Rejected trays leave the cell on a belt, through an opening with a safety light curtain. Cover the belt there, so that a hand has at least 300 mm to go before the beams.

Datum: belt centre, belt top, and the beam line; distances run outward.

- Trays: 288 mm wide in pairs, 90 high.
- Conveyor frames: 312 over their outsides; 35 above the belt up to 123, and 2 below it from 126; M6 threads at 278 and 328, 32 below the belt.
- Drum bearings stick out of the frames up to 120, and 30 above the belt. A screw head does at 148, 27 below.
- Two light bars stand outside the cover, one each side: M3 at 10.5, 53 and 113 up. Their beams must pass freely.
- Crate side only: another cover, M6 at 178 and 298, 24 up.
- The cell's opening: 162 to the crate side, 170 to the other, 150 high.

Hosed daily; 25 a year.

A folded channel turned upside down does this with two bends. I use 2 mm stainless 304, laser-cut with all its holes. It is 312 mm wide inside, so it sits astride the frames, and its top is 146 mm above the belt. That leaves 54 mm over the trays.

It is 343 mm long. The outer end is 348 mm from the beams, and the inner end stops 5 mm short of them, so the bars can be fixed to the walls and still look past the edge.

The walls are cut away in two steps: to 39 mm above the belt as far as 133 mm out, for the bearings, and to 3 mm below it as far as 258 mm, for the screw head. The last 90 mm reach down 65 mm and take the frame screws. Under the steps the frames close the sides, but for a gap 10 mm wide from 123 to 133 mm out; a finger gets 80 mm through that, and stops short of the beams.

The bars' and the other cover's holes are sized for pressed-in nuts. Neither wall has vent slots. A finger gets 120 mm through a 15 mm slot, so through one that begins 48 mm from the beams it would reach them without the 300 mm, and nothing here needs vents.

The part in CadQuery (millimetres):

```python
"""Front tunnel: x from the belt's centre toward the crates, y inward from the cell's middle, z up from the rollers' axis.

The beams are at y = -602, outward is -y, and the belt's top is at z = 27.
"""

import cadquery as cq

SHEET, PLATE = 2, 3
BEND_R = {2: 2, 3: 4, 4: 5, 5: 8}  # inside radius for each gauge
CLINCH_HOLE = {3: 4.2, 6: 8.8, 12: 17}
DEPTH = 1250
HALF_D = DEPTH / 2
POST_T = 5
INNER_D = HALF_D - POST_T
STILE = 30
BELT_HALF = 153
BELT_AXIS = 883
TUNNEL_Y, TUNNEL_TOP, TUNNEL_UNDER, TUNNEL_SCREW_Y, COVER_SCREW_Z = (628, 950), 1056, 845, (880, 930), 878
LANE_COVER_Z = 952
LANE_COVER_SCREW_Y = (-900, -780)
CURTAIN_Y = PLATE + STILE / 2 - INNER_D
BEAM_SLOT = 10
OUTLET_Z, OUTLET_LENGTH, OUTLET_SCREW = 923, 140, (10.5, 30)
SIDES = (-1, 1)

BELT_OUTER = BELT_HALF + PLATE
LANE_COVER_SCREWS = [(y, LANE_COVER_Z - 18) for y in LANE_COVER_SCREW_Y]
OUTLET_SCREWS = [(-OUTLET_SCREW[0], OUTLET_LENGTH / 2 + side * OUTLET_SCREW[1]) for side in SIDES]


def block(half_width, start, end, under, top, radius):
    """A block along y with its two upper long edges rounded."""
    return (
        cq.Workplane("XY", origin=(0, start, under))
        .box(2 * half_width, end - start, top - under, centered=(True, False, False))
        .edges("|Y and >Z")
        .fillet(radius)
    )


def belt_holes(diameter, points):
    return (
        cq.Workplane("YZ")
        .pushPoints([(y, z - BELT_AXIS) for y, z in points])
        .circle(diameter / 2)
        .extrude(BELT_OUTER + SHEET, both=True)
    )


def tunnel(end):
    outer, top, under = BELT_OUTER + SHEET, TUNNEL_TOP - BELT_AXIS, TUNNEL_UNDER - BELT_AXIS
    start = -TUNNEL_Y[1]
    # clears the drum's bearings
    notch = (
        cq.Workplane("YZ")
        .polyline([(-860, under), (end, under), (end, 66), (-735, 66), (-735, 24), (-860, 24)])
        .close()
        .extrude(outer, both=True)
        .edges(cq.selectors.NearestToPointSelector((0, -735, 66)) + cq.selectors.NearestToPointSelector((0, -860, 24)))
        .fillet(6)
    )
    # no vents in the walls: a finger would reach the beams through them
    return (
        block(outer, start, end, under, top, BEND_R[SHEET] + SHEET)
        .cut(block(outer - SHEET, start, end, under, top - SHEET, BEND_R[SHEET]))
        .cut(notch)
        .cut(belt_holes(7.5, [(-y, COVER_SCREW_Z) for y in TUNNEL_SCREW_Y]))
    )


lane_cover_holes = (
    cq.Workplane("YZ")
    .pushPoints([(y, z - BELT_AXIS) for y, z in LANE_COVER_SCREWS])
    .circle(CLINCH_HOLE[6] / 2)
    .extrude(BELT_OUTER + SHEET)
)

guard = (
    tunnel(CURTAIN_Y - BEAM_SLOT / 2)  # it reaches in to the outlet curtain, and carries both its bars
    .cut(belt_holes(CLINCH_HOLE[3], [(CURTAIN_Y + u, OUTLET_Z + v) for u, v in OUTLET_SCREWS]))
    .cut(lane_cover_holes)
)

result = guard
```
